A pallet lift raises two chains between a conveyor's rollers. One of these pieces carries each chain. Datum: the first idler's axis; X along the chain, Z up.

- Idlers with M12 studs at X 0 and 1,110.
- A tensioning idler, M12, at X 895, Z −57, with 60 of travel toward +X.
- A 25 mm drive shaft at X 960, Z −170, fitted from below with its sprockets on.
- About the shaft: a gear motor, 180 square, with M8 screws on a 150 square, or a bearing with M10 on a 70 square. Either side may get either.
- Two cross ties, 50 wide, to be welded on at X 425 and 725, underside at Z −120.
- A guide under the loaded run of the chain, 20 × 20, to be welded to the face beside the chain from X 40 to 1,070, top at Z 22.5.

The chain's top is at Z 34. A pallet that runs on must be stopped at X 1,085. Each side carries 5 kN over 1,000 mm. From the face beside the chain, the next roller is 13 mm away. We need 400 a year.

Only 13 mm of width is free, but height is plentiful, so this is a plate on edge: 10 mm S235, laser cut, with its threads tapped afterwards. That leaves about 3 mm to the roller.

The beam is 140 high, from Z −120 to 20. Beyond the tie at X 725 the pallet loads 360 mm of overhang with 5 N/mm, about 320 N m. On 32,700 mm³ that makes 10 MPa.

Around the drive shaft the plate drops to Z −265, to back the motor's flange. A notch 36 wide, open at the bottom, lets the shaft come up from below. Both hole patterns, M8 and M10, are in every piece, so one drawing serves both sides. The tensioning idler has a slot 13.5 high with 60 of travel and 5 to spare the other way.

At the far end a horn rises to Z 85, about 50 above the chain, and stops the pallet.

CAD program (CadQuery, mm):

```python
"""Lift rail. Carries one chain of the lift, in the gap between two rollers.

Drawn lying flat, from the first idler's axis: Y here is the brief's Z, and Z runs through the thickness.
"""

import cadquery as cq

CLEAR = {12: 13.5}

SPROCKET_D = 57
LIFT_LENGTH = 1110
STRAND_T = 10
STRAND_DEPTH = 120
STRAND_TAKE_UP, MOTOR_FLANGE, FLANGE_UNIT = 60, (180, 150, 10), (95, 70, 14)  # square, screws, thickness; UCF205


def strand_wheels(length):
    """First idler, take-up idler, driver and last idler."""
    return [(0, 0), (length - 215, -SPROCKET_D), (length - 150, -170), (length, 0)]


def strand_rail(length):
    """Its horn stops a pallet that runs on; the cross shaft comes up into its notch from below."""
    first, (u, v), (x, z), last = strand_wheels(length)
    half, d = MOTOR_FLANGE[0] / 2 + 5, CLEAR[12]
    corners = [
        (-25, 20, 12), (-25, -STRAND_DEPTH, 8),
        (x - half - 60, -STRAND_DEPTH, 20), (x - half, z - half, 10),
        (x + half, z - half, 10), (length + 30, -STRAND_DEPTH, 20),
        (length + 30, 85, 8), (length - 25, 85, 8), (length - 25, 20, 5),
    ]
    notch_mouth = [(x - 18, z - half, 3), (x + 18, z - half, 3)]

    rail = cq.Workplane("XY").polyline([c[:2] for c in corners]).close().extrude(STRAND_T)
    notch = (
        cq.Workplane("XY")
        .center(x, z - half)
        .slot2D(2 * (half + 18), 36, 90)
        .extrude(STRAND_T)
    )
    rail = rail.cut(notch)
    for cx, cy, r in corners + notch_mouth:
        rail = rail.edges(cq.selectors.NearestToPointSelector((cx, cy, STRAND_T / 2))).fillet(r)

    take_up = (
        cq.Workplane("XY")
        .center(u + (STRAND_TAKE_UP - 5) / 2, v)
        .slot2D(STRAND_TAKE_UP + 5 + d, d)
        .extrude(STRAND_T)
    )
    rail = rail.cut(take_up)

    # idlers, gearmotor and bearing
    rail = rail.faces(">Z").workplane(origin=(0, 0, 0)).pushPoints([first, last]).hole(12)
    for m, side in ((8, MOTOR_FLANGE[1]), (10, FLANGE_UNIT[1])):
        rail = (
            rail.faces(">Z")
            .workplane(origin=(x, z, 0))
            .rect(side, side, forConstruction=True)
            .vertices()
            .hole(m)
        )
    return rail


result = strand_rail(LIFT_LENGTH)
```
